We need 400 guides a year for a slide whose table runs on two of them. Measure from the outer face of the near end block. The guide is clamped in 30 mm H7 bores from 0 to 50 mm and from 204 to 254 mm. A 2 mm thick cover hides each end, flush with the outer face; we'll buy these to suit.

Between the blocks, two acetal liners with 30.06 mm bores slide along it, 80 mm apart. Each presses with up to 1,265 N. Sag should stay below 0.05 mm, and running play near 0.1 mm. The surface is exposed to light dust, and fitters renew its grease only every few hundred running hours. Keep it light, as the whole unit is lifted by hand.

The guide is a tube, because solid bar of this diameter would be 2.3 times as stiff but four times as heavy: 1.4 kg against 0.34 kg. With a 26 mm bore the section's second moment is 17,000 mm⁴. Over the 154 mm span, taken as simply supported, two loads of 1,265 N bend it 0.036 mm.

Precision S355 tube is sawn and faced to 250 mm, which leaves 2 mm at each end for the covers. It is ground to 29.94 mm and hard chromed to 29.98 mm. That one size slips into the 30 mm clamps and leaves 0.08 mm in the liners. Chrome resists rust and wear where the grease is thin. Chamfers of 0.5 mm at both ends guide the tube into the liners without shaving them.

CAD program (build123d, mm):

```python
"""Guide tube, along z. z = 0 is its near end, 2 mm inside the near end block's outer face."""

from build123d import *

STROKE = 24
BREAK = 0.5  # chamfer on machined edges and lead-ins
TABLE_L = 130
BLOCK_L = 50
TUBE_OD = 29.94  # ground size; 29.98 over the chrome
TUBE_ID = 26
PLUG_HEAD = 2
BODY_L = 2 * BLOCK_L + TABLE_L + STROKE
TUBE_L = BODY_L - 2 * PLUG_HEAD

with BuildPart() as tube:
    with BuildSketch():
        Circle(TUBE_OD / 2)
        Circle(TUBE_ID / 2, mode=Mode.SUBTRACT)
    extrude(amount=TUBE_L)
    chamfer(tube.edges().filter_by(GeomType.CIRCLE), BREAK)

result = tube.part
```
